This folding body joins a soft suction lip to a robot's vacuum fitting. Depths run from the fitting's flat shoulder, on its axis. The fitting has a stem 5.5 mm across and 3.4 mm long, then a 7 mm barb. The lip's outside starts upright, 15.9 mm across at 15 mm depth, and bends to a 28° cone, 26 mm across at 18.3 mm. Its underside is a 23° cone, 25.4 mm across at 19 mm depth. The joint inside that outline is open, but the upper face, and the underside beyond 20 mm, must stay soft. Eight air grooves, 0.6 mm wide and 0.2 mm deep, cross the underside. Body and lip together must shorten by 7.5 mm and spring back, within 30 mm across. They carry 17 N straight or 12 N sideways at -90 kPa, at 10 to 50 °C, and drain static. We need 20,000 a year.

The body must fold easily yet stay round under vacuum, so I take a semi-conductive two-part polyurethane of 60 Shore A, to which TPU is the nearest standard grade, injection moulded round a rigid mandrel. Two folds at a 5.5 mm pitch, with 1 mm flanks, give the stroke. A bead of 0.7 mm radius hoops each 23 mm crest. The inside is up to 18.6 mm across at the crests and 12.9 mm at the waists, so stripping stretches the waists by 45%; they are rounded for that and for bending.

In the neck, a 6 mm entry and a short cone guide the barb. The 4.8 mm throat seals on the stem with 15% stretch. Its ledge lies 2.8 mm down, so the barb passes it by 0.6 mm and catches in a 7.5 mm pocket.

At the bottom, a skirt runs out to 19 mm under the lip's upper face, leaving 0.55 mm for the soft compound. It gives a long lap to bond on and takes the stretch of the lower waist. The air grooves continue across its underside.

The part in CadQuery (millimetres):

```python
"""Bellows. Z runs up from the plane of the lip's edge; the fitting's shoulder rests on the top face, at Z = 19."""

from math import cos, radians, sin, tan
import cadquery as cq

HEIGHT = 19
NECK_D = 15
SHOULDER_R = 2
TOP_FLANK_ANGLE = 33
ENTRY_D = 6
ENTRY_DEPTH = 1.1
ENTRY_R = 0.4
LEAD_IN = 1  # a cone that centres the barb and lets it through at 25 N; its lower end
LEAD_IN_R = 1
THROAT_D = 4.8  # seals on the stem, which stretches it by 12 to 17%
THROAT_LENGTH = 0.7
POCKET_D = 7.5  # the barb catches under its ledge
POCKET_R = 0.5
NECK_DEPTH = 5  # from the top face to the chamber's ceiling
FOLDS = 2
PITCH = 5.5
CREST_D = 23
BEAD_R = 0.7  # the hoop that keeps each crest round under vacuum
BEAD_BLEND_R = 0.3
FLANK_D = 20.8  # where the flanks meet the bead
FLANK_ANGLE = 36
WAIST_R = 0.5
WALL = 1  # keeps the opened folds round under the rated pull
CREST_INNER_R = 0.5
WAIST_INNER_R = 0.8
TOP_INNER_ANGLE = 21  # the top flank thickens toward the neck, and steadies it on the barb
CEILING_R = 2
LIP_D = 26
LIP_HEIGHT = 4  # on the outside, the two compounds meet here, in the lower waist
LIP_EDGE = 0.7
LIP_ANGLE = 28
LIP_LAND = 0.3  # the level ring that first seals on the work
LIP_UNDER_ANGLE = 23  # the wall grows to 1.2 at the root
SKIRT_D = 19
COVER = 0.55  # of the lip over the skirt
SKIRT_ROOT_R = 0.3
GROOVES = 8  # radial
GROOVE_WIDTH = 0.6
GROOVE_DEPTH = 0.2
SEAL_D = 22  # a ring groove ends here, and the sealing band begins; the skirt ends in a second ring groove
RUN_OUT_D = 15.5  # from here inward the radial grooves follow the skirt's heel and run out
RUN_OUT_ANGLE = 40


def slope(angle):
    return tan(radians(angle))


CREST_Z = [LIP_HEIGHT + (k + 0.5) * PITCH for k in range(FOLDS)]
WAIST_Z = [LIP_HEIGHT + k * PITCH for k in range(1, FOLDS)]  # above the lower waist
CEILING_Z = HEIGHT - NECK_DEPTH
THROAT_Z = HEIGHT - ENTRY_DEPTH - LEAD_IN
LEDGE_Z = THROAT_Z - THROAT_LENGTH
SINE = sin(radians(FLANK_ANGLE))
CREST_CORNER = FLANK_D / 2 + BEAD_R / slope(FLANK_ANGLE)
WAIST_CORNER = CREST_CORNER - PITCH / 2 / slope(FLANK_ANGLE)
CREST_INNER_CORNER = CREST_CORNER - WALL / SINE
WAIST_INNER_CORNER = WAIST_CORNER - WALL / SINE
WAIST_OUTER = WAIST_CORNER + WAIST_R * (1 / SINE - 1)
WAIST_INNER = WAIST_INNER_CORNER + WAIST_INNER_R * (1 / SINE - 1)


def turned(outline, *rounds):
    """Revolve a half section, after rounding its corners: each round is a radius and its (radius, height) points."""
    section = cq.Sketch().face(outline.val())
    for fillet_r, points in rounds:
        for r, z in points:
            section.reset().vertices(cq.selectors.NearestToPointSelector((r, z, 0))).fillet(fillet_r)
    section.reset()
    return cq.Workplane("XZ").placeSketch(section).revolve(360, (0, 0, 0), (0, 1, 0))


def lip_height_at(radius):
    """Height of the lip's upper cone."""
    return LIP_EDGE + (LIP_D / 2 - radius) * slope(LIP_ANGLE)


def underside_height_at(radius):
    """Height of the lip's lower cone."""
    return (LIP_D / 2 - LIP_LAND - radius) * slope(LIP_UNDER_ANGLE)


def groove_height_at(radius):
    """Height of the cone on which the floors of all grooves lie."""
    return underside_height_at(radius) + GROOVE_DEPTH


def waist_arc(waist, arc_r, angle, side):
    """Middle and end of an arc that leaves the lower waist upright, up (side 1) or down (-1), and ends in a cone."""
    turn = radians(90 - angle)
    return [(waist + arc_r * (1 - cos(t)), LIP_HEIGHT + side * arc_r * sin(t)) for t in (turn / 2, turn)]


def bell_outline(waist, rim, rim_z, angle):
    """Open half section of a solid bell, from the axis past the rim and up a cone that blends into the lower waist."""
    corner_z = rim_z + (rim - waist) * slope(angle)
    blend_r = (LIP_HEIGHT - corner_z) / slope((90 - angle) / 2)
    middle, end = waist_arc(waist, blend_r, angle, -1)
    outline = cq.Workplane("XY").moveTo(0, 0).lineTo(rim, 0)
    if rim_z:
        outline = outline.lineTo(rim, rim_z)
    return outline.lineTo(*end).threePointArc(middle, (waist, LIP_HEIGHT))


def bellows_outside():
    """The solid outside: neck, top flank, the folds with their beads, and the skirt under the lower waist."""
    waists = [(WAIST_CORNER, z) for z in WAIST_Z]
    creases = [(FLANK_D / 2, z + side * BEAD_R) for z in CREST_Z for side in (-1, 1)]
    shoulder = (NECK_D / 2, creases[-1][1] + (FLANK_D - NECK_D) / 2 * slope(TOP_FLANK_ANGLE))
    skirt_root = (WAIST_OUTER - COVER, LIP_HEIGHT)
    skirt_end_z = lip_height_at(SKIRT_D / 2) - COVER / cos(radians(LIP_ANGLE))
    outline = (
        bell_outline(skirt_root[0], SKIRT_D / 2, skirt_end_z, LIP_ANGLE)
        .lineTo(WAIST_OUTER, LIP_HEIGHT)
        .threePointArc(*waist_arc(WAIST_OUTER, WAIST_R, FLANK_ANGLE, 1))
    )
    for k, z in enumerate(CREST_Z):
        if k > 0:
            outline = outline.lineTo(*waists[k - 1])
        outline = (
            outline.lineTo(FLANK_D / 2, z - BEAD_R)
            .lineTo(CREST_D / 2 - BEAD_R, z - BEAD_R)
            .threePointArc((CREST_D / 2, z), (CREST_D / 2 - BEAD_R, z + BEAD_R))
            .lineTo(FLANK_D / 2, z + BEAD_R)
        )
    outline = outline.lineTo(*shoulder).lineTo(NECK_D / 2, HEIGHT).lineTo(0, HEIGHT).close()
    return turned(
        outline,
        (WAIST_R, waists),
        (BEAD_BLEND_R, creases),
        (SHOULDER_R, [shoulder]),
        (SKIRT_ROOT_R, [skirt_root]),
    )


def chamber():
    """The room inside the folds and under the lip."""
    waists = [(WAIST_INNER_CORNER, z) for z in WAIST_Z]
    crests = [(CREST_INNER_CORNER, z) for z in CREST_Z]
    ceiling = (CREST_INNER_CORNER - (CEILING_Z - CREST_Z[-1]) / slope(TOP_INNER_ANGLE), CEILING_Z)
    folds = sorted(waists + crests, key=lambda point: point[1])
    outline = bell_outline(WAIST_INNER, LIP_D / 2 - LIP_LAND, 0, LIP_UNDER_ANGLE).threePointArc(
        *waist_arc(WAIST_INNER, WAIST_INNER_R, FLANK_ANGLE, 1)
    )
    for point in [*folds, ceiling, (0, CEILING_Z)]:
        outline = outline.lineTo(*point)
    return turned(outline.close(), (WAIST_INNER_R, waists), (CREST_INNER_R, crests), (CEILING_R, [ceiling]))


def bore():
    """The neck's bore: entry, lead-in, throat and the barb's pocket."""
    entry_foot = (ENTRY_D / 2, HEIGHT - ENTRY_DEPTH)
    throat_top = (THROAT_D / 2, THROAT_Z)
    pocket_roof = (POCKET_D / 2, LEDGE_Z)
    outline = cq.Workplane("XY").polyline([
        (0, CEILING_Z), (POCKET_D / 2, CEILING_Z), pocket_roof, (THROAT_D / 2, LEDGE_Z),
        throat_top, entry_foot, (ENTRY_D / 2, HEIGHT), (0, HEIGHT),
    ]).close()
    return turned(outline, (ENTRY_R, [entry_foot]), (LEAD_IN_R, [throat_top]), (POCKET_R, [pocket_roof]))


def grooves():
    """The room of the radial grooves and the two ring grooves, from the plane of the lip's edge up to their floors."""
    knee = (RUN_OUT_D / 2, groove_height_at(RUN_OUT_D / 2))
    top = (knee[0] - (LIP_HEIGHT - knee[1]) / slope(RUN_OUT_ANGLE), LIP_HEIGHT)
    rings = [(SEAL_D - GROOVE_WIDTH) / 2, SKIRT_D / 2]
    spoke = cq.Workplane("XY").box(rings[0], GROOVE_WIDTH, LIP_HEIGHT, centered=(False, True, False))
    room = spoke
    for k in range(1, GROOVES):
        room = room.union(spoke.rotate((0, 0, 0), (0, 0, 1), k * 360 / GROOVES))
    for radius in rings:
        room = room.union(
            cq.Workplane("XY")
            .circle(radius + GROOVE_WIDTH / 2)
            .circle(radius - GROOVE_WIDTH / 2)
            .extrude(LIP_HEIGHT)
        )
    floors = (
        cq.Workplane("XZ")
        .polyline([(0, 0), (LIP_D / 2, 0), (LIP_D / 2, groove_height_at(LIP_D / 2)), knee, top, (0, LIP_HEIGHT)])
        .close()
        .revolve(360, (0, 0, 0), (0, 1, 0))
    )
    return room.intersect(floors)


result = bellows_outside().cut(chamber()).cut(bore()).cut(grooves())
```
